- The tilting middle of a robot's wrist. It houses the last motor, which turns the tool.
- Datum: the crossing of tilt axis and tool axis.
- It swings in a fork 90 mm wide.
- Far side: the tilt gearbox's output, 58 mm across, its face 40.5 mm out, with eight M4 threads on 46 mm and a 4 mm dowel. The gearbox hides these from outside.
- Near side: a hollow steel trunnion with a 34 mm spigot, for four M4 screws on 46 mm. The motor's flat cables come in through it.
- Tilt zero: with the wrist straight, a 4 mm gauge pin through the fork's near cheek enters a hole 4 mm deep in the wrist, 45.5 mm ahead of the datum.
- The motor is 40 mm square and reaches from 47 mm ahead of the datum to 49 mm behind.
- Front: a flange with a 64 mm spigot, 4 mm long, and eight M4 screws on 76 mm, seated at 51 mm.
- Peak tilt torque 74 N m. Dust to IP54. 200 a year, no dies.

This is a closed pot round a motor, with a bearing face on each side. Sand cast in A356 round one core, it is light and needs only a pattern and a core box.

- Outside it is 76 mm, with a 60 mm hollow. The motor's corners, at most 56.6 mm across, pass with 1.7 mm to spare, and the closed tail leaves 2 mm behind it.
- Side bosses of 72 mm are faced to 87 mm overall, 1.5 mm clear of each fork cheek.
- The far face has a 3 mm deep pilot for the output. Its eight screws are put in from inside: 8 mm holes through the near wall let the driver across, and the heads rest on seats 33.5 mm out. Peak load is 74 / (8 x 0.023) = 400 N a screw.
- The trunnion's four threads stand between those holes.
- The nose widens to 86 mm, so that the front screws get 11 mm of thread outside the 64 mm bore.

CAD program (CadQuery, mm):

```python
"""Wrist body."""

import math
import cadquery as cq

PITCH = {3: 0.5, 4: 0.7, 5: 0.8, 6: 1, 8: 1.25, 10: 1.5, 12: 1.75}
CLEARANCE = {3: 3.4, 4: 4.5, 5: 5.5, 6: 6.6, 8: 9, 10: 11, 12: 13.5, 16: 18}
DRAFT, STOCK = 1.5, 3  # castings lean from their parting
LEAD = 0.8
GAUGE_PIN = 4
TILT_OUT, TILT_OUT_PCD, TILT_OUT_SCREWS, TILT_DOWEL = 58, 46, 8, 4
FLANGE_PCD, FLANGE_SCREWS = 76, 8

CAP_PCD = 91
WRIST_D, WRIST_NOSE, WRIST_TAIL, WRIST_FRONT, WRIST_ROOM, WRIST_SIDE, WRIST_BOSS = 76, 86, -57, 51, 62, 43.5, 72
WRIST_SEAT, WRIST_PILOT, ACCESS = 33.5, 3, 8  # screw heads inside the wrist
TRUNNION_SPIGOT = 34
SPACER_SPIGOT = 64
SPACER_PILOT = 4
GAUGE_DEPTH = 4


def tap_drill(size):
    return round(size - PITCH[size] + 0.001, 1)


def drill_depth(size, depth):
    return depth + math.ceil(2 * PITCH[size])


def tapped(places, size, depth):
    """A blind thread, with the tap drill's run-on below it."""
    thread = places.circle(size / 2).extrude(-depth)
    core = places.circle(tap_drill(size) / 2).extrude(-drill_depth(size, depth))
    return thread.union(core)


def wrist_form():
    corners = [
        (27, WRIST_TAIL + 1, 12),
        (WRIST_D / 2, WRIST_TAIL + 14, 12),
        (WRIST_D / 2, 22, 8),
        (WRIST_NOSE / 2, 32, 4),
    ]
    start = (0, WRIST_TAIL - 1)
    profile = cq.Sketch().polygon(
        [start, *[(u, v) for u, v, _ in corners], (WRIST_NOSE / 2, WRIST_FRONT), (0, WRIST_FRONT), start]
    )
    for u, v, radius in corners:
        profile = profile.reset().vertices(cq.NearestToPointSelector((u, v, 0))).fillet(radius)
    body = cq.Workplane("XZ").placeSketch(profile.reset()).revolve(360, (0, 0, 0), (0, 1, 0))

    # the side bosses, with their draft
    lean = math.tan(math.radians(DRAFT))
    root = WRIST_BOSS / 2 + (WRIST_SIDE + STOCK) * lean
    top = WRIST_BOSS / 2 + STOCK * lean
    bosses = (
        cq.Workplane("XY")
        .polyline([(0, -WRIST_SIDE), (top, -WRIST_SIDE), (root, 0), (top, WRIST_SIDE), (0, WRIST_SIDE)])
        .close()
        .revolve(360, (0, 0, 0), (0, 1, 0))
    )
    return body.union(bosses)


def wrist_room():
    floor = WRIST_TAIL + 6
    return (
        cq.Workplane("XY", origin=(0, 0, floor))
        .circle(WRIST_ROOM / 2 - 1)
        .extrude(WRIST_FRONT + STOCK + 2 - floor)
        .faces("<Z")
        .edges()
        .fillet(12)
    )


wrist = wrist_form().cut(wrist_room())
bore_edge = cq.selectors.RadiusNthSelector(0)

# nose: the J6 drive goes in here
nose = cq.Workplane("XY", origin=(0, 0, WRIST_FRONT))
wrist = wrist.cut(nose.circle(SPACER_SPIGOT / 2).extrude(-(SPACER_PILOT + 1)))
wrist = wrist.faces(">Z").edges(bore_edge).chamfer(LEAD)
case_screws = nose.polarArray(FLANGE_PCD / 2, 180 / FLANGE_SCREWS, 360, FLANGE_SCREWS)
wrist = wrist.cut(tapped(case_screws, 4, 11))

# far side on the J5 output, near side for the trunnion, with a driver's hole over each output screw
output = cq.Workplane("XZ", origin=(0, WRIST_SIDE - WRIST_PILOT, 0))
trunnion = cq.Workplane("XZ", origin=(0, -WRIST_SIDE, 0))
wrist = wrist.cut(output.circle(TILT_OUT / 2).extrude(-(WRIST_PILOT + 1)))
wrist = wrist.faces(">Y").edges(bore_edge).chamfer(LEAD)
wrist = wrist.cut(trunnion.circle(TRUNNION_SPIGOT / 2).extrude(-20))
wrist = wrist.faces("<Y").edges(bore_edge).chamfer(LEAD)
wrist = wrist.cut(
    output.polarArray(TILT_OUT_PCD / 2, 180 / TILT_OUT_SCREWS, 360, TILT_OUT_SCREWS)
    .circle(CLEARANCE[4] / 2)
    .extrude(12)
)
wrist = wrist.cut(
    cq.Workplane("XZ", origin=(0, WRIST_SEAT, 0))
    .polarArray(TILT_OUT_PCD / 2, 180 / TILT_OUT_SCREWS, 360, TILT_OUT_SCREWS)
    .circle(ACCESS / 2)
    .extrude(90)
)
wrist = wrist.cut(tapped(trunnion.polarArray(TILT_OUT_PCD / 2, 0, 360, 4), 4, 9))
wrist = wrist.cut(output.center(TILT_OUT_PCD / 2, 0).circle(TILT_DOWEL / 2).extrude(TILT_DOWEL))
wrist = wrist.cut(
    cq.Workplane("XZ", origin=(0, GAUGE_DEPTH - WRIST_NOSE / 2, CAP_PCD / 2))
    .circle(GAUGE_PIN / 2)
    .extrude(GAUGE_DEPTH + 1)
)

result = wrist
```
